In the steel door of a splash guard, a level slit 628 mm long and 9 mm high, with round ends, lets the operator watch the sparks of a wire cutting machine. It must be closed from inside by something to see through, on the door's flat inner face, that keeps in constant spray of water-based coolant and now and then a stray jet at 2 bar, in a workshop at 20 ± 2 C. Yearly need: 300.

What is asked for is a see-through, watertight cover over a narrow slit. I laser cut it from 3 mm acrylic sheet, flat and without holes, since it is bonded on. Acrylic stands a slammed door better than glass.

The pane is 652 x 32 mm. It laps the slit by 12 mm at each end and 11.5 mm above and below, which gives the bond a broad seat all round. Corners have a 3 mm radius. The slit is only 9 mm high, so a jet at 2 bar bends the pane little: 0.2 x 9² / 8 = 2.0 N mm per mm of length, or 1.4 MPa in 3 mm. Acrylic grows more than steel, by about 58 x 10^-6 x 652 x 4 = 0.15 mm over the workshop's range of 4 K. Constant spray swells it further, by up to about 0.2%, or 0.002 x 652 = 1.3 mm. Each end moves by half of the two together, about 0.7 mm, which an elastic adhesive takes up if its film is 1.5 mm thick; a thin film would shear loose at the ends.

CAD program (build123d, mm):

```python
"""Sight pane, upright as in the door: x along the slit, y inward, z up from the floor.
The door's outer face lies at y = -320, the slit's middle at x = -72, z = 1076.
The adhesive's film, 1.5 thick between door and pane, is left out."""

import math
from build123d import *

WET_DOOR = 2.5  # the door's thickness
TRAY = (1100, 640)
SLIT_X = (-386, 242)
SLIT_Z = 1076
ADD = Mode.ADD
UP = (0, 0, 1)
RIGHT = (1, 0, 0)
REAR = (0, 1, 0)


def about(middle, size):
    return middle - size / 2, middle + size / 2


def extent(pair):
    return pair[1] - pair[0]


def rect(u, v, r=0):
    return [(u[0], v[0], r), (u[1], v[0], r), (u[1], v[1], r), (u[0], v[1], r)]


def outline(points):
    """A face from corners (u, v) or (u, v, radius)."""
    corners, edges = [], []
    for k, point in enumerate(points):
        here, r = Vector(*point[:2]), point[2] if len(point) > 2 else 0
        back, on = ((Vector(*points[j % len(points)][:2]) - here).normalized() for j in (k - 1, k + 1))
        half = math.radians(back.get_angle(on)) / 2
        reach = r / math.tan(half) if r else 0
        corners.append((here + back * reach, here + on * reach))
        if r:
            edges.append(Edge.make_three_point_arc(corners[-1][0], here + (back + on).normalized() * (r / math.sin(half) - r), corners[-1][1]))
    edges += [Edge.make_line(a[1], b[0]) for a, b in zip(corners, corners[1:] + corners[:1]) if (a[1] - b[0]).length > 1e-6]
    return Face(Wire.combine(edges)[0])


def across(axis, at):
    """The sketch plane across an axis (X: y, z; Y: x, z; Z: x, y), and that axis."""
    return {"X": (Plane.YZ.offset(at), RIGHT), "Y": (Plane.XZ.offset(-at), REAR), "Z": (Plane.XY.offset(at), UP)}[axis]


def prism(axis, points, span, mode=ADD):
    plane, along = across(axis, min(span))
    extrude(plane * outline(points), amount=abs(extent(span)), dir=along, mode=mode)


GUARD_Y = TRAY[1] / 2

with BuildPart() as pane:
    prism("Y", rect((SLIT_X[0] - 12, SLIT_X[1] + 12), about(SLIT_Z, 32), 3), (WET_DOOR - GUARD_Y, WET_DOOR + 3 - GUARD_Y))

result = pane.part
```
